Two folding blades are carried on each motor of a drone by this piece and a 3 mm plate above it. Datum: its underside on the rotor's axis; x runs through both pivots.
- Motor: flat seat 30 across, four M3 threads on a 23 circle at 45 degrees to x, and a 5.95 mm centring nose 3 high.
- Blades turn on shoulder screws at x = ±21.5: shoulder 5 x 16, thread M4 x 5. Roots are 17 across; each blade with its washers fills 10.9 mm of height.
- The plate lies on top of that stack, is held at its middle by one M3 screw, and shares the blades' pull. It must not clamp them.
- Blades must swing 90 degrees either way.
- Pull: 1.6 kN per blade at 6,000 rpm, half of it here, plus 50 N of lift each.

1,440 a year, balanced, used outdoors.

Each pivot puts about 800 N into this piece. On a 5 mm shoulder let in 2 mm deep that is 80 MPa of bearing pressure, renewed at every start, so I use 7075-T6. Both pivot seats are milled from above in one set-up, which keeps them within 0.03 mm of their places and helps the balance.

The base is 7 mm thick: 2 mm for the shoulder and 5 mm for the M4 thread. With the shoulder seated, the screw's thread isn't bent. In plan the base is a 30 mm disc to match the motor, with a 16 mm wide bar out to the pivots.

A pillar in the middle stands 10.9 mm above the base and carries the plate, so the plate's screw can be tight while the blades still turn. It is 23 mm long, which leaves 1.5 mm to the blade roots, and 10 mm wide, which leaves room for the four screw heads beside it. Underneath, a 6 mm bore takes the motor's nose.

The part in build123d (millimetres):

```python
"""Propeller hub."""

import math
from build123d import *

COVER_R = 32.5
POST_PCD = 37
BOSS_D = 30
SHAFT_NOSE_D = 6
SHAFT_NOSE_H = 3
PIVOT_R = 21.5
HUB_T, HUB_PCD, HUB_W, HUB_BLEND = 7, 23, 16, 3.2
PILLAR_L, PILLAR_W, PILLAR_TAP = 23, 10, 8
PIVOT_D = 5
PIVOT_THREAD = 4
PIVOT_SEAT, PIVOT_PLAY = 2, 0.03  # the shoulder is let into the hub and borne by the plate, so its thread is not bent
WASHER_T = 1
WAVE_ROOM = 0.7
EYE_T = 8.2
PILLAR_H = WAVE_ROOM + 2 * WASHER_T + EYE_T
FLIP = Rot(180, 0, 0)


def circle_of(radius, count, start=0):
    """Points evenly spaced on a circle."""
    return [(radius * math.cos(t), radius * math.sin(t)) for t in (math.radians(start + 360 * k / count) for k in range(count))]


def turned(points, axis=Axis.Z):
    """A solid of revolution from its half section, as (radius, place along the axis)."""
    with BuildPart() as solid:
        with BuildSketch(Plane.XZ):
            with BuildLine():
                Polyline(*(points if axis == Axis.Z else [p[::-1] for p in points]), close=True)
            make_face()
        revolve(axis=axis)
    return solid.part


def tapped(d, depth):
    """The room of a blind thread, from z = 0 down, with the tap drill's run-out and point below it."""
    core = {3: 2.5, 4: 3.3}[d] / 2
    return turned([(0, 0), (d / 2, 0), (d / 2, -depth), (core, -depth), (core, -depth - 1.2), (0, -depth - 1.2 - 0.6 * core)])


def hollows(face):
    """The inside corners of a flat outline, which a cutter leaves round."""
    return [v for v in face.vertices() if sum(face.is_inside((v.X + x, v.Y + y, 0)) for x, y in circle_of(0.05, 24, 7)) > 13]


POST_HOLES, COVER_HOLES, HUB_HOLES = (circle_of(r, 4, 45) for r in (POST_PCD / 2, COVER_R, HUB_PCD / 2))


def hub_outline():
    with BuildSketch() as outline:
        Circle(BOSS_D / 2)
        SlotCenterToCenter(2 * PIVOT_R, HUB_W)
        fillet(hollows(outline.face()), HUB_BLEND)
    return outline.sketch


def hub_pillar():
    with BuildSketch() as pillar:
        RectangleRounded(PILLAR_L, PILLAR_W, 2)
    return pillar.sketch


with BuildPart() as hub:
    extrude(hub_outline(), amount=HUB_T)
    extrude(hub_pillar(), amount=HUB_T + PILLAR_H)
    with Locations((0, 0, HUB_T + PILLAR_H)):
        add(tapped(3, PILLAR_TAP), mode=Mode.SUBTRACT)
    with Locations(FLIP):
        CounterSinkHole(SHAFT_NOSE_D / 2, SHAFT_NOSE_D / 2 + 0.5, SHAFT_NOSE_H + 0.5, 90)
    with Locations(*[(x, y, HUB_T) for x, y in HUB_HOLES]):
        Hole(1.6, HUB_T)
    with Locations((-PIVOT_R, 0, HUB_T), (PIVOT_R, 0, HUB_T)):
        CounterBoreHole(PIVOT_THREAD / 2, (PIVOT_D + PIVOT_PLAY) / 2, PIVOT_SEAT, HUB_T)

result = hub.part
```
